The flanks of a carrier's body need a skin that closes them from 30 mm above the floor up to the roof sheet's underside at 223.5 mm. Lengthwise sizes run from the vehicle's middle, minus toward the front; heights from the floor. Rolled end walls of 1.5 mm sheet meet it at ±314, and the seams are ground flush. An emergency stop sits in a round dish, 66 mm inside, at (-248, 134), fixed behind the skin. Two push buttons for 22.5 mm holes are at (-177, 152) and (-177, 114), clamped by nuts. An optional bumper needs holes at height 46: 12 mm at ±33, and 6.5 mm at ±56 and ±274. The skin carries no payload, only hands and knocks. Left and right have the same layout; 240 a year.

With the seams given at ±314, this piece is flat all over, so it needs no bending: a laser-cut blank of DC01, 628 x 193.5 mm. A flat blank has no hand either, so the same piece serves left and right.

I use 1.5 mm sheet, equal to the end walls. The butt seams then have the same thickness on both sides and can be ground flush without thinning one of them.

The stop's opening is the full 66 mm of the dish, so dish and skin meet in one clean edge and the weld lies behind, out of sight. It leaves 33 mm of sheet to the front seam, enough to keep the two welds apart.

The bumper's holes are cut in every wall. On the laser they cost almost nothing, while drilling them later would damage the coat.

The part in OpenSCAD (millimetres):

```openscad
// Side wall. Lies flat: x along the robot, y up from the floor.

$fn = 96;

sheet = 1.5;
shell_bottom = 30;
shell_top = 225;
wall_top = shell_top - sheet;
seam_y = 314; // ground welds between end walls and side walls
bumper_z = 46; // bare holes for the optional bumper
bumper_holes = [[33, 12], [56, 6.5], [274, 6.5]]; // y to both sides of the middle, diameter
stop_y = -248;
stop_z = 134;
stop_hole = 22.5; // mounting hole of IEC 60947-5-1, 22.3 to 22.7
dish_d = 66;
button_y = -177;
button_z = [152, 114];
button_hole = stop_hole;

// Round holes in the sketch that is being drawn.
module holes(places, diameter) {
    for (place = places)
        translate(place) circle(d = diameter);
}

linear_extrude(sheet)
    difference() {
        translate([-seam_y, shell_bottom])
            square([2 * seam_y, wall_top - shell_bottom]);
        holes([[stop_y, stop_z]], dish_d);
        holes([for (z = button_z) [button_y, z]], button_hole);
        for (hole = bumper_holes)
            holes([[hole[0], bumper_z], [-hole[0], bumper_z]], hole[1]);
    }
```
